A hood for the moving table of a slider; it keeps dust off a steel strip that rises through the table. Heights are from the mounting face, the rest from the table's centre.

- Table 40.4 wide, 50 long, top 47 high. Six pads, 5.4 wide and 10 long, rise to 50 at ±17.5 and 0, ±20 along; a tool rests on them, and nothing else may touch it.
- M2.5 threads at ±16.7, ±11 along.
- On the table's flanks: grease nipples 4 behind centre, 42.7 high, used in service; on the left also a lug, 3.6 proud, 6.5 forward to 1.2 behind, 41 to 45.6 high.
- Strip 24 wide, 39 high at the hood's ends. It lies flat from 40 either side of centre; inside the table it and its ramp reach 46.7 high.
- At each end a sprung strip guide: nose 24 wide and 2.4 high, outer face 44.8 from centre; back 27 wide, 5.4 long, 4.6 high; 0.7 lift. Its springs, 2.8 across, stand at ±7, 40.5 along.
- Fixed parts reach 39.1 high.
- Room 50 x 100.
- 6,000 a year.

The hood carries no tool load, only two pairs of light springs, so it is moulded in PC-ABS. One core forms the inside, the windows and the pad openings, the cavity the visible skin.

Its top is 49 high, 1 mm below the pads, so a flat tool plate never rests on it. That leaves 2 mm of plastic over the table. The pads come through openings with 0.2 mm of play, and four countersunk screws lie flush between them.

A window in each flank, 15 mm or more wide, opens to the nipple and lets the lug through. The hood is 90 mm long, so that it covers the strip until it is flat again, and its foot is 40 high, clear of the fixed parts.

At each end a notch 24.4 mm wide lets the strip guide's nose out. The end wall and a 1.2 mm rib hold the guide's back between them, and 1.8 mm pegs on the roof keep its springs in place.

The model, in CadQuery:

```python
"""Slider cover. Its origin lies under the table's centre, on the mounting face; y runs along the slider."""

import cadquery as cq

DRAFT = 1  # degrees, on cast and moulded walls
CLEAR = {2: 2.2, 2.5: 2.8, 3: 3.4, 4: 4.5}
COUNTERSINK_D = 5.6  # head of ISO 10642 M2.5
TOP_H = 39
STRIP_W = 24
STRIP_T = 0.1
TABLE_L, TABLE_W, TABLE_FOOT, TABLE_TOP = 50, 40.4, 40, 47
PAD_X, PAD_PITCH, PAD_W, PAD_L, PAD_H = 17.5, 20, 5.4, 10, 50
PADS = [(side * PAD_X, k * PAD_PITCH) for side in (-1, 1) for k in (-1, 0, 1)]
COVER_SCREWS = [(side * 16.7, end * 11) for side in (-1, 1) for end in (-1, 1)]
PEG_L = 1.5
HOOD_L, HOOD_W, HOOD_TOP, HOOD_EDGE = 90, 43, 49, 1
HOOD_PLAN = [(HOOD_W / 2, 31, 20), (18.2, HOOD_L / 2, 2.5)]
HOOD_PROFILE = [(26, HOOD_TOP, 1.5), (27.6, 47.3, 1), (HOOD_L / 2 + 1, 46.1)]
HOOD_ROOM = [(20.5, 30, 15), (17, 43.4, 1.2)]
HOOD_ROOF, HOOD_PLAY, TABLE_PLAY = 44.6, 0.2, 0.25  # height of the roof inside the hood's ends, play round the pads, play round the table
HOOD_WINDOW = [(9.6, TABLE_FOOT - 1), (7.8, 46.2, 1.5)]
HOOD_RIB_T, HOOD_RIB_H = 1.2, 3.8  # behind each strip guide
GUIDE_NOSE_H = 2.4
GUIDE_LIFT = 0.7
GUIDE_L = 7
GUIDE_W = 27
GUIDE_Y = HOOD_L / 2 - 0.2  # its outer face
SPRING_X = 7
SPRING_Y = 4.3
SPRING_PEG_D = 1.8


def both_sides(half):
    """A whole outline from its right half."""
    return [*half, *[(-u, *rest) for u, *rest in reversed(half)]]


def all_round(quarter):
    """A whole outline from its upper right quarter."""
    return both_sides([*[(u, -v, *rest) for u, v, *rest in reversed(quarter)], *quarter])


def outline(corners):
    points = [corner[:2] for corner in corners]
    sketch = cq.Sketch().polygon([*points, points[0]])
    for u, v, radius in (corner for corner in corners if len(corner) == 3):
        sketch = sketch.vertices(cq.selectors.NearestToPointSelector((u, v, 0))).fillet(radius).reset()
    return sketch


def level(z):
    return cq.Workplane("XY", origin=(0, 0, z))


def slider_cover_skin():
    profile = both_sides([(HOOD_PROFILE[-1][0], TABLE_FOOT - 1), *reversed(HOOD_PROFILE)])
    return (
        level(TABLE_FOOT)
        .placeSketch(outline(all_round(HOOD_PLAN)))
        .extrude(HOOD_TOP - TABLE_FOOT + 1, taper=DRAFT / 2)
        .intersect(cq.Workplane("YZ").placeSketch(outline(profile)).extrude(HOOD_W, both=True))
        .edges()
        .filter(
            lambda edge: edge.BoundingBox().zmin > HOOD_ROOF
            and (abs(edge.Center().x) > 1 or abs(edge.Center().y) > GUIDE_Y)
        )
        .fillet(HOOD_EDGE)
    )


guide_top = TOP_H + STRIP_T + GUIDE_NOSE_H + GUIDE_LIFT

room = (
    level(TABLE_FOOT)
    .placeSketch(outline(all_round(HOOD_ROOM)))
    .extrude(HOOD_ROOF - TABLE_FOOT, taper=DRAFT / 2)
)
table = (
    level(HOOD_ROOF)
    .rect(TABLE_W + 2 * TABLE_PLAY, TABLE_L + 2 * TABLE_PLAY)
    .extrude(TABLE_TOP - HOOD_ROOF, taper=DRAFT)
)
pads = (
    level(TABLE_TOP)
    .pushPoints(PADS)
    .rect(PAD_W + 2 * HOOD_PLAY, PAD_L + 2 * HOOD_PLAY)
    .extrude(PAD_H - TABLE_TOP, taper=DRAFT)
)
window = cq.Workplane("YZ").placeSketch(outline(both_sides(HOOD_WINDOW))).extrude(HOOD_W, both=True)

# notches for the strip guides
notches = level(TABLE_FOOT).rect(STRIP_W + 2 * HOOD_PLAY, HOOD_L + 2).extrude(guide_top - TABLE_FOOT)

# ribs behind them
ribs = (
    level(HOOD_ROOF)
    .rarray(1, 2 * (GUIDE_Y - GUIDE_L - HOOD_PLAY) - HOOD_RIB_T, 1, 2)
    .rect(GUIDE_W, HOOD_RIB_T)
    .extrude(-HOOD_RIB_H, taper=DRAFT / 2)
)

# pegs for their springs
pegs = (
    level(HOOD_ROOF)
    .rarray(2 * SPRING_X, 2 * (GUIDE_Y - SPRING_Y), 2, 2)
    .circle(SPRING_PEG_D / 2)
    .extrude(-PEG_L, taper=5 * DRAFT)
)

result = (
    slider_cover_skin()
    .cut(room)
    .cut(table)
    .cut(pads)
    .copyWorkplane(level(HOOD_TOP))
    .pushPoints(COVER_SCREWS)
    .cskHole(CLEAR[2.5], COUNTERSINK_D, 90)
    .cut(window)
    .cut(notches)
    .union(ribs)
    .union(pegs)
)
```
